- Locks a sliding vise board to its beam: it sits in a release lever and drops into one of a row of holes.
- Datum: the lever's underside. The lever is 2 mm thick steel with an 8.2 mm hole.
- The beam's top is 0.8 mm below the datum. It is 1.5 mm steel with 9.5 mm holes.
- The lever turns by 4° about an axis 66.5 mm to the side and 4.2 mm above the datum; the pin must then be clear of the beam.
- A coil spring, 9 mm in outside diameter, presses on the pin from above.
- Load: 1.2 kN sideways from the vise.
- Needed: 60,000 a year, two per bench.

Lift and grip pull against each other: a longer pin holds more surely but needs more lift. At 4° the pin's near edge rises about 4.4 mm. I let it reach 4.7 mm below the lever, which is 3.9 mm into the beam, so it clears by about 0.5 mm.

A 0.5 mm chamfer leads it into the hole. That leaves 3.4 mm of straight flank below the beam's top, more than twice the sheet's thickness. As the lever lifts, the tip also swings about 0.5 mm sideways; an 8 mm pin has 0.75 mm all round in its hole.

1.2 kN on 8 × 1.5 mm of beam edge is 100 MPa, and shear in the pin is only 24 MPa. Plain C10C is enough, cold headed and welded into the lever.

The head is 11 mm across and 1.2 mm high: it gives the spring a full seat and keeps the pin from dropping through.

The model, in OpenSCAD:

```openscad
// Latch pin.

$fn = 96;

lever_t = 2;
// the latch pin that drops through the beam's top
peg_d = 8;
peg_deep = 3.9;
peg_head_d = 11;
peg_head = 1.2;
glide_t = 0.8;
peg_h = peg_deep + glide_t;

latch_pin = [
    [0, -peg_h],
    [peg_d / 2 - 0.5, -peg_h],
    [peg_d / 2, 0.5 - peg_h],
    [peg_d / 2, lever_t],
    [peg_head_d / 2, lever_t],
    [peg_head_d / 2, lever_t + peg_head],
    [0, lever_t + peg_head]
];

rotate_extrude()
    polygon(latch_pin);
```
